- Left side member of a bench machine's base, 620 mm deep; a bridge column bolts to its outer face.
- Datum: front end, outer face, bench. Deck underside is 115.5 high, runner top 13.9.
- Column: M8 at depths 545 and 590, heights 35 and 95; 6 mm dowels at the same depths, height 65; 22 mm cable bush at 525, height 65.
- Cross members, cut to suit, butt inside: M5 at depth 6.35 (heights 35, 95), 300 and 613.65 (91, 107).
- Deck: M4 at 40, 220, 400, 570. Runner: M4 at 110, 310, 510. Feet: M8 at 45, 570. All 9.5 inboard.
- Box outside: M4 at 27, 103, height 102; 16 mm bush at 65, height 84.
- Front post: M4, 11 inboard, heights 57, 81. Rear panel: M4, 9.5 inboard, heights 30, 65. Drawer stop: M5 at 608, height 22.
- Column load: 513 N sideways at height 428.
- 150 yearly.

Deck and runner leave 101.6 mm between them, which is a stock width of flat bar. Sawn 6061 bar therefore needs no milling to height, only its holes.

The column sets the thickness. Taken as a free post, it brings 513 N x 363 mm = 186 N m to its bolts. With rows 60 mm apart that is 3.1 kN a row, or about 1.6 kN for each M8. Bar 19.05 mm thick gives those threads room for about two diameters, and holds the pressed dowels square.

The heads of the M5 frame screws are sunk 5.5 mm, so that the box can lie flat on the outer face. The box's own screws pass through plain 4.5 mm holes from inside, where nobody can knock them.

The bar is powder-coated, but the faces that meet column, deck and cross members stay bare, as do the bolt seats. Paint in those joints would creep and loosen the bridge.

The part in CadQuery (millimetres):

```python
"""Left rail. x runs inboard from the middle of its thickness, so that the outer face is at -9.525; y starts at the front end, z at the bench."""

import cadquery as cq


def grid(firsts, seconds):
    return [(a, b) for a in firsts for b in seconds]


PANEL = 1.9
PLATE = 3.04
PITCH = {3: 0.5, 4: 0.7, 5: 0.8, 6: 1, 8: 1.25}
CORE = {3: 2.5, 4: 3.3, 5: 4.2, 6: 5, 8: 6.8}
CLEAR = {3: 3.4, 4: 4.5, 5: 5.5, 6: 6.6, 8: 9}
HEAD_D = {3: 5.5, 4: 7, 5: 8.5, 6: 10, 8: 13}
SUNK = {m: m + 0.5 for m in HEAD_D}
LEAD_IN = 0.5
DOWEL_PRESS = 5.98
BASE_W, BASE_D = 724, 620
FOOT_H = 12
RAIL_T = 19.05
RAIL_H = 101.6
CROSS_T = 12.7
RAIL_Z = FOOT_H + PANEL
FRAME_Z = RAIL_Z + RAIL_H
RAIL_X = (BASE_W - RAIL_T) / 2
BEARER_YS = (300, BASE_D - CROSS_T / 2)
FRONT_RAIL_ZS, BEARER_ZS = (35, 95), (91, 107)
FRAME_SCREWS = grid(FRONT_RAIL_ZS, [CROSS_T / 2]) + grid(BEARER_ZS, BEARER_YS)  # (z, y)
DECK_SIDE_YS = (40, 220, 400, 570)
TRAY_SCREW_YS, FOOT_YS = (110, 310, 510), (45, 570)
LOOM_HOLE_D = 22
HOSE_HOLE_D = 16
LOOM_Z = 65
REAR_SIDE_ZS = (30, 65)
DRAWER_STOP = [(22, 608)]  # (z, y)
NOSE_L = BASE_W - 2 * PLATE
NOSE_POST, NOSE_POST_ZS = 15.875, (57, 81)
NOSE_POST_X = (NOSE_L - NOSE_POST) / 2
BRIDGE_Y = 500
BOLT_YS = (45, 90)
COLUMN_BOLTS, COLUMN_DOWELS = grid((35, 95), BOLT_YS), grid([LOOM_Z], BOLT_YS)  # (z, y)
DUCT_Y = 25
SIDE_BOX_Y, SIDE_BOX_Z = 65, 68
SIDE_BOX_SCREWS, BOX_LOOM_AT = grid((-38, 38), [34]), [(0, 16)]


def tapped(part, face, points, m, depth):
    """Threaded holes at nominal size, each with its core drilled two pitches deeper."""
    return (
        part.copyWorkplane(face)
        .pushPoints(points)
        .cboreHole(CORE[m], m, depth, depth + 2 * PITCH[m])
    )


# Each workplane's normal points out of its face
top = cq.Workplane("XY", origin=(0, 0, FRAME_Z))
bottom = cq.Workplane("YX", origin=(0, 0, RAIL_Z))
front = cq.Workplane("XZ")
rear = cq.Workplane("ZX", origin=(0, BASE_D, 0))
outer = cq.Workplane("ZY", origin=(-RAIL_T / 2, 0, 0))
bridge = cq.Workplane("ZY", origin=(-RAIL_T / 2, BRIDGE_Y, 0))
box = cq.Workplane("YZ", origin=(RAIL_T / 2, SIDE_BOX_Y, SIDE_BOX_Z))

rail = cq.Workplane("XY", origin=(0, 0, RAIL_Z)).box(
    RAIL_T, BASE_D, RAIL_H, centered=(True, False, False)
)
rail = tapped(rail, top, grid([0], DECK_SIDE_YS), 4, 12)
rail = tapped(rail, bottom, grid(TRAY_SCREW_YS, [0]), 4, 10)
rail = tapped(rail, rear, grid(REAR_SIDE_ZS, [0]), 4, 10)
rail = tapped(rail, bottom, grid(FOOT_YS, [0]), 8, 14)

rail = (
    rail.copyWorkplane(outer)
    .pushPoints(FRAME_SCREWS)
    .cboreHole(CLEAR[5], HEAD_D[5] + 1, SUNK[5])
)
rail = rail.copyWorkplane(bridge).pushPoints(COLUMN_BOLTS).hole(8)
# H7 bores with their lead-in
rail = (
    rail.copyWorkplane(bridge)
    .pushPoints(COLUMN_DOWELS)
    .cskHole(DOWEL_PRESS, DOWEL_PRESS + 2 * LEAD_IN, 90)
)
rail = rail.copyWorkplane(bridge).pushPoints([(LOOM_Z, DUCT_Y)]).hole(LOOM_HOLE_D)
rail = rail.copyWorkplane(box).pushPoints(SIDE_BOX_SCREWS).hole(CLEAR[4])
rail = rail.copyWorkplane(box).pushPoints(BOX_LOOM_AT).hole(HOSE_HOLE_D)
rail = rail.copyWorkplane(outer).pushPoints(DRAWER_STOP).hole(5)

rail = tapped(rail, front, grid([RAIL_X - NOSE_POST_X], NOSE_POST_ZS), 4, 11)

result = rail
```
